Leads and hoses must pass through the middle of a turning head without turning themselves. This fixed part shields them.
- Datum: where the turning bore begins, on its axis; forward is positive. The bore is 100 mm wide from 0 to 66 mm, then 116 mm to 76 mm.
- A fixed steel plate lies along the axis, 48 mm from it, from -213 to -43 mm. The part is held there.
- A fixed tube, 45 mm across, runs through the middle. Eleven leads of 6 to 8 mm, one hose of 12 mm and two of 16 mm lie round it.
- They leave downward into two coiled carriers, each 38 mm wide, centred at 107 and 157 mm.
- The part may reach 200 mm forward.
- Assume 50 N sideways from the leads.
- 25 a year.

Every millimetre of wall takes room from the hoses, so the sleeve is thin: 1.5 mm S235, 96 mm outside. It clears the turning bore by 2 mm all round and leaves 24 mm between itself and the inner tube, enough for a 16 mm hose. A radius of 48 mm also lays it right against the fixed plate, where it is welded.

It is 318 mm long, from -128 to 190 mm, so 85 mm of it lies on the plate.

The leads leave through a window 112 mm long that spans 80 degrees and faces down. It starts at 78 mm, just past the turning parts, and covers both carriers. It runs out to the sleeve's front end.

The leads and hoses bear on the window's edges and on the rim at the back. Square corners on 1.5 mm sheet can chafe them through, so these edges are rounded to 0.5 mm on both faces of the sheet. The window's two corners have a radius of 5 mm, so that the rounding tool can follow them. They end at 83 mm, short of the first carrier, which starts at 88 mm. Where the seam's weld meets the back rim, it is dressed to the same 0.5 mm.

The blank is laser cut with the window in it, has its edges rounded while it is flat, and is then rolled and welded along its seam. At 25 a year that beats buying an odd size of tube.

The part in build123d (millimetres):

```python
"""Hub sleeve. Its z points forward, and its y down. z = 0 is its back end, 128 mm behind the brief's datum.
HUB_SLEEVE_Y counts from another point on the axis; there the datum lies at -792."""

import math
from build123d import *

UP = (0, 0, 1)
RIGHT = (1, 0, 0)
BACK = (0, 1, 0)
LOW, HIGH = (Align.CENTER, Align.CENTER, Align.MIN), (Align.CENTER, Align.CENTER, Align.MAX)
HUB_SLEEVE = (96, 1.5)
HUB_SLEEVE_Y = (-920, -602)
HUB_WINDOW = (80, 112)
WINDOW_CORNER, EDGE_ROUND = 5, 0.5  # leads and hoses bear on the window's edges and on the back rim


def sin(angle):
    return math.sin(math.radians(angle))


def tan(angle):
    return math.tan(math.radians(angle))


def at(point, normal=UP, across=None):
    """A place whose z is the normal and whose x lies across it."""
    return Location(Plane(Vector(point), x_dir=across or (BACK if abs(normal[0]) > 0.9 else RIGHT), z_dir=normal))


def outline(corners):
    """A face through corners (x, y), each rounded if it has a radius as well."""
    turns = []
    for k, corner in enumerate(corners):
        p, r = Vector(corner[:2]), corner[2] if len(corner) > 2 else 0
        a, b = ((Vector(corners[j % len(corners)][:2]) - p).normalized() for j in (k - 1, k + 1))
        half = a.get_angle(b) / 2
        turns.append((p + a * r / tan(half), p + (a + b).normalized() * (r / sin(half) - r), p + b * r / tan(half)) if r else (p,))
    edges = []
    for turn, following in zip(turns, turns[1:] + turns[:1]):
        edges += [Edge.make_three_point_arc(*turn)] if len(turn) > 1 else []
        edges.append(Edge.make_line(turn[-1], following[0]))
    return Face(Wire(edges))


def prism(corners, height, plane=Plane.XY, mode=Mode.ADD):
    extrude(plane * outline(corners), amount=height, dir=plane.z_dir, mode=mode)


def cut(corners, height, plane=Plane.XY):
    prism(corners, height, plane, Mode.SUBTRACT)


def disc(d, z0, z1, x=0, y=0, mode=Mode.ADD):
    with Locations((x, y, z0)):
        Cylinder(d / 2, z1 - z0, align=LOW, mode=mode)


def holes(d, points, depth, normal=UP):
    """Holes that go in at the points, against the normal. At a metric size they are tapped right through."""
    with Locations(*[at(p, normal) for p in points]):
        Cylinder(d / 2, depth, align=HIGH, mode=Mode.SUBTRACT)


def pipe(d, t, span):
    with BuildPart() as length:
        disc(d, 0, span[1] - span[0])
        holes(d - 2 * t, [(0, 0, span[1] - span[0])], span[1] - span[0])
    return length.part


def edges_at(part, z0, z1):
    """Edges whose middle lies from z0 to z1."""
    return [edge for edge in part.edges() if z0 - 0.01 < (edge @ 0.5).Z < z1 + 0.01]


(angle, long), d = HUB_WINDOW, HUB_SLEEVE[0]
with BuildPart() as sheet:
    add(pipe(*HUB_SLEEVE, HUB_SLEEVE_Y))
    cut([(0, 0), *[(side * d * tan(angle / 2), d) for side in (1, -1)]], -long, Plane.XY.offset(HUB_SLEEVE_Y[1] - HUB_SLEEVE_Y[0]))
    # Edges that run through the sheet are shorter than this; those on its two faces are longer. The front end stays square for its weld.
    short, start = 2 * HUB_SLEEVE[1], HUB_SLEEVE_Y[1] - HUB_SLEEVE_Y[0] - long
    fillet([edge for edge in edges_at(sheet, start, start) if edge.length < short], WINDOW_CORNER)
    fillet([edge for edge in edges_at(sheet, 0, 0) + edges_at(sheet, start, start + long - 1) if edge.length > short], EDGE_ROUND)

result = sheet.part
```
